Under the edge of a robot's equipment deck, a gap to the surrounding plastic skirts has to be closed against spray. One seal a robot, 60 a year.

The deck's edge is the datum. It is a bowed rectangle: ends of radius 868 mm with their crowns 333 from the centre, sides of radius 4468 with crowns at 248, corners of radius 68. The skirts curl in below it. Their inner face is an arc of radius 32, centred 24.6 mm inboard of the edge and 17 above the deck's underside, and it ends 9 below the underside.

Under the deck, screw heads start 13 mm inboard, and one nut, 2 mm high, 9.8 mm inboard. The skirts are thin and come off singly for repair, so the seal must stay on the deck and hardly push.

The seal has to meet a curved, yielding skirt with little force, so I use soft closed-cell EPDM foam, which presses with only about 3 kPa at a 30% squeeze. It is glued to the deck, and the skirts merely close on it.

The ring is 8 mm thick and 10 mm wide, and starts 0.5 mm inside the deck's edge. Its lower outer corner would then stand about 2.7 mm into the skirt's curl, and that overlap is the squeeze. It ends 10.5 mm inboard, clear of the screw heads; the one outlying nut dents the foam by less than 1 mm.

It follows the deck's outline as one closed ring, 495 x 665 mm, laser-cut from sheet. Strips would be thriftier with foam but leave butt joints to leak.

The part in build123d (millimetres):

```python
"""Deck seal. z = 0 is its free lower face and z = 8 the deck's underside; insets count from the robot body's outline, 32 outside the deck's edge."""

import functools
from build123d import *

SEAL_T = 8
HALF_W, HALF_L = 280, 365
BOW_R, SIDE_R, CORNER_R = 900, 4500, 100
DECK_INSET = 32


@functools.cache
def plan(inset):
    """The body's outline seen from above."""
    with BuildSketch() as outline:
        Rectangle(3 * HALF_W, 3 * HALF_L)
        for s in (-1, 1):
            with Locations((0, s * (BOW_R - HALF_L))):
                Circle(BOW_R - inset, mode=Mode.INTERSECT)
            with Locations(Pos(s * (SIDE_R - HALF_W), 0) * Rot(0, 0, 90)):
                Circle(SIDE_R - inset, mode=Mode.INTERSECT)
        fillet(outline.vertices(), CORNER_R - inset)
    return outline.face()


outer = DECK_INSET + 0.5
inner = DECK_INSET + 10.5
thickness = SEAL_T

with BuildPart() as gasket:
    with BuildSketch():
        add(plan(outer))
        add(plan(inner), mode=Mode.SUBTRACT)
    extrude(amount=thickness)

result = gasket.part
```
